A thermocouple wire runs through a vacuum source in a thin ceramic sleeve, 2 mm outside, and needs tying to a stainless water tube of 4 mm so that it can't swing against live parts. Tube and sleeve are parallel with their axes 11.7 mm apart, both are already in place when the tie is fitted, and it carries only the weight of a few sleeves. It sees ultra-high vacuum and a 250 °C bakeout, and 40 a year are needed.

Neither the tube nor the sleeve has a free end at this stage, so the tie has to wrap round them from the side. A strip of 316L, 0.3 mm thick and 4 mm wide, is soft enough to wind by hand. It can also be spot welded to the water tube, which stops it sliding.

It is laser-cut flat and then hooked at both ends, with inside diameters of 4 and 2 mm. Each hook wraps 240°. Its opening, from the tip to the straight of the strip, is then 3 mm at the tube and 1.5 mm at the sleeve, narrower than what it holds, so neither can slip out. The ceramic is held without any pinching.

Both hooks lie on the same side of the strip, and the straight between them is 11.7 mm long, which sets the spacing of the axes.

The part in CadQuery (millimetres):

```python
"""Strap."""

from math import cos, radians, sin, sqrt
import cadquery as cq

LINE_R = 27.5
RETURN_ANGLE = 110
LINE_D = 4
LONG_SLEEVE = (2, 0.7, 66)
PLUS_KNEE = (-3, 16)
FOIL = 0.3
STRAP_W = 4
STRAP_WRAP = 240


def spot(r, angle):
    return cq.Vector(r * cos(radians(angle)), r * sin(radians(angle)), 0)


STRAP_SPAN = cq.Vector(PLUS_KNEE) - spot(LINE_R, RETURN_ANGLE)
STRAP_DROP = (LINE_D - LONG_SLEEVE[0]) / 2
STRAP_L = sqrt(STRAP_SPAN.Length ** 2 - STRAP_DROP ** 2)
length = STRAP_L
far_d = LONG_SLEEVE[0]

near = cq.Vector(0, FOIL + LINE_D / 2, 0)
far = cq.Vector(length, FOIL + far_d / 2, 0)
near_mid, near_end = -90 - STRAP_WRAP / 2, -90 - STRAP_WRAP
far_mid, far_end = -90 + STRAP_WRAP / 2, -90 + STRAP_WRAP

far_tip = far + spot(far_d / 2, far_end)
near_tip = near + spot(LINE_D / 2 + FOIL, near_end)

result = (
    cq.Workplane("XZ")
    .moveTo(0, 0)
    .lineTo(length, 0)
    # around the far sleeve and back
    .threePointArc(far + spot(far_d / 2 + FOIL, far_mid), far + spot(far_d / 2 + FOIL, far_end))
    .lineTo(far_tip.x, far_tip.y)
    .threePointArc(far + spot(far_d / 2, far_mid), (length, FOIL))
    .lineTo(0, FOIL)
    # around the line and back
    .threePointArc(near + spot(LINE_D / 2, near_mid), near + spot(LINE_D / 2, near_end))
    .lineTo(near_tip.x, near_tip.y)
    .threePointArc(near + spot(LINE_D / 2 + FOIL, near_mid), (0, 0))
    .close()
    .extrude(STRAP_W / 2, both=True)
)
```
